A laboratory robot's column needs a spine, 150 a year, that stands on a turntable at z 44 and ends under a head plate at z 775, with z from the bench and x and y from the main axis. Its front, at y 106, carries a 700 mm lift rail with M4 screws every 60 mm; a 73 × 47 mm counterweight slides inside it, between x −37 and 36 and y 113.5 and 160.5, with 1 mm all round; and on its right, at x 42, sit the lift motor (38.1 mm pilot, screws on a 47.14 mm square) at y 112, z 74, and an idler at z 767 that moves 2 mm each way, joined by a belt whose front run passes outside and rear run inside. Circuit boards, sensors, a cable anchor and covers fasten to its sides within 171.5 mm of the main axis, and a plate's 2.5 N acts 694 mm ahead of the rail, where 0.5 mm of sag is allowed in all.

One constant section can guide the weight, seat the rail and hold the drive, and 150 spines take about 110 m of it. So I extrude it in 6063-T6, saw it to 731 mm, machine the openings and anodise it black.

The closed box, 84 × 58.5 mm, has about 620,000 mm⁴. The plate's 2.5 N × 694 mm = 1,735 N mm then lowers the plate by 1,735 × 700 × 694 / (70,000 × 620,000) = 0.02 mm.

- **Hollow:** 75 × 49 mm, for the weight and its 1 mm of room.
- **Walls:** 6.5 mm in front for the rail's threads, 5 mm on the motor's side, 4 mm opposite and 3 mm behind.
- **Wing:** the motor's wall runs forward to y 81, because two of its screws lie at y 88.4, ahead of the box.
- **Windows:** they let pulley and idler through the front wall.
- **Ports:** three round ones in the section take M5 threads at both ends.

The part in CadQuery (millimetres):

```python
"""Spine."""

import math
import cadquery as cq

PITCH = 3
CORD = 0.38
LIFT_DRIVE = (24, 24, 486)
LIFT_MAGNET_Z, LIFT_HOME, LIFT_LIMIT = 454, 305, -283  # height of the counterweight's magnet at lift 0, and the lifts at which it meets the two sensors
SENSOR_HOLES = [(-8.5, 0), (8.5, 0)]
FOOT_Z = 44
FRONT_Y = 76
TOP_Z = 775
HEIGHT = 800
COVER_HOLES = [(109, z) for z in (261, 461, 661)]
SPINE_X, SPINE_Y, SPINE_BACK = 42, 106, 164.5
PORTS = [(-36, 101.5), (-46, 153), (46, 153)]
RAIL_Z = 424.5
RAIL_HOLES = [(0, RAIL_Z + 60 * (k - 5.5)) for k in range(12)]
LIFT_Y = 112
LIFT_Z = 74
CLAMP_X = 21
WEIGHT_CLAMP_Z = 416.5
WEIGHT_X = (-37, 36)
WEIGHT_Y = (113.5, 160.5)
HOLLOW = (WEIGHT_X[0] - 1, WEIGHT_X[1] + 1, WEIGHT_Y[0] - 1, WEIGHT_Y[1] + 1)
ANCHOR_HOLES = [(109, 125), (109, 416)]
HEAD_HOLE = [(SPINE_X - 2.5, 95.5)]
SPACER_H = 3
BOARD_Y = 127
DRIVE_HOLES = [(-17, 13), (17, 13), (-1.5, -13)]
CONTROL_HOLES = [(-50, 0), (50, 0)]


def square(pitch, x=0, y=0):
    return [(x + i * pitch / 2, y + j * pitch / 2) for i in (-1, 1) for j in (-1, 1)]


def tip_r(teeth):
    return teeth * PITCH / math.tau - CORD


def centres(pulley, wheel, belt):
    """The distance between the axes at which the belt is taut."""
    step, apart = tip_r(wheel) - tip_r(pulley), belt * PITCH / 2
    for _ in range(20):
        a = math.asin(step / apart)
        apart = ((belt - (pulley + wheel) / 2) * PITCH / 2 - a * step) / math.cos(a)
    return apart


IDLER_Z = LIFT_Z + centres(*LIFT_DRIVE)
NEMA23 = 47.14
WEIGHT_HOLES = [(CLAMP_X, WEIGHT_CLAMP_Z - 6), (CLAMP_X, WEIGHT_CLAMP_Z + 6)]
BASE_BOARD, LIFT_BOARD, CONTROL_BOARD = (cq.Plane((-SPINE_X - SPACER_H, BOARD_Y, z), (0, 0, -1), (-1, 0, 0)) for z in (220, 350, 570))
LIFT_SENSORS = [cq.Plane((-SPINE_X, BOARD_Y, LIFT_MAGNET_Z - lift), (0, -1, 0), (-1, 0, 0)) for lift in (LIFT_HOME, LIFT_LIMIT)]
SPINE_BOARDS = [(BASE_BOARD, DRIVE_HOLES), (LIFT_BOARD, DRIVE_HOLES), (CONTROL_BOARD, CONTROL_HOLES)]


def patch(x0, x1, y0, y1, r):
    return cq.Sketch().push([((x0 + x1) / 2, (y0 + y1) / 2)]).rect(x1 - x0, y1 - y0).reset().vertices().fillet(r)


def posts(points, d, start, end, axis="Z"):
    """Round posts along an axis; points are (x, y), (y, z) or (x, z) across it."""
    plane, way = {"X": ("YZ", 1), "Y": ("XZ", -1), "Z": ("XY", 1)}[axis]
    return cq.Workplane(plane).workplane(offset=way * start).pushPoints(points).circle(d / 2).extrude(way * (end - start))


foot = cq.Workplane("XY", origin=(0, 0, FOOT_Z))
spine = (
    foot.center(0, (SPINE_Y + SPINE_BACK) / 2)
    .rect(2 * SPINE_X, SPINE_BACK - SPINE_Y)
    .extrude(TOP_Z - FOOT_Z)
    .edges("|Z and >Y").fillet(5)
    .edges("|Z and <Y").fillet(1)
    .union(foot.placeSketch(patch(SPINE_X - 5, SPINE_X, FRONT_Y + 5, SPINE_Y + 5, 1)).extrude(TOP_Z - FOOT_Z))
    .cut(foot.placeSketch(patch(*HOLLOW, 1)).extrude(TOP_Z - FOOT_Z))
    .union(posts(PORTS, 11, FOOT_Z, TOP_Z))
    .cut(posts(PORTS, 4.2, FOOT_Z, TOP_Z))
    .cut(posts(PORTS, 5, FOOT_Z, FOOT_Z + 16))
    .cut(posts(PORTS, 5, TOP_Z - 16, TOP_Z))
    .cut(posts(HEAD_HOLE, 3, TOP_Z - 8, TOP_Z))
    .cut(posts(HEAD_HOLE, 2.5, TOP_Z - 10, TOP_Z))
)

# room for the lift pulley and the idler
room = (
    cq.Workplane("XZ", origin=(0, SPINE_Y - 1, 0))
    .placeSketch(
        patch(17, SPINE_X - 5, 0, LIFT_Z + 16.5, 3.3),
        patch(17, SPINE_X - 5, IDLER_Z - 17, HEIGHT, 5.5),
    )
    .extrude(-9)
)
# the idler slides to tighten the belt
slot = cq.Workplane("YZ", origin=(SPINE_X, 0, 0)).center(LIFT_Y, IDLER_Z).slot2D(4 + 5.5, 5.5, 90).extrude(-5)

spine = (
    spine.cut(room)
    .cut(posts(RAIL_HOLES, 4, SPINE_Y, SPINE_Y + 7, "Y"))
    .cut(posts(WEIGHT_HOLES, 7, HOLLOW[3], SPINE_BACK, "Y"))  # reach the counterweight's belt clamp
    .cut(posts([(LIFT_Y, LIFT_Z)], 38.3, SPINE_X - 5, SPINE_X, "X"))
    .cut(posts(square(NEMA23, LIFT_Y, LIFT_Z), 4, SPINE_X - 5, SPINE_X, "X"))
    .cut(slot)
)
for side in (-1, 1):
    spine = spine.cut(posts(COVER_HOLES, 4, side * SPINE_X, side * (SPINE_X - 10), "X"))
    spine = spine.cut(posts(COVER_HOLES, 3.3, side * SPINE_X, side * (SPINE_X - 12), "X"))

seats = SPINE_BOARDS + [(sensor, SENSOR_HOLES) for sensor in LIFT_SENSORS]
seat_holes = [seat.toWorldCoords(p).toTuple()[1:] for seat, points in seats for p in points]
spine = (
    spine.cut(posts(ANCHOR_HOLES, 3, -SPINE_X, 8 - SPINE_X, "X"))
    .cut(posts(ANCHOR_HOLES, 2.5, -SPINE_X, 10 - SPINE_X, "X"))
    .cut(posts(seat_holes, 3, -SPINE_X, 4 - SPINE_X, "X"))
)

result = spine
```
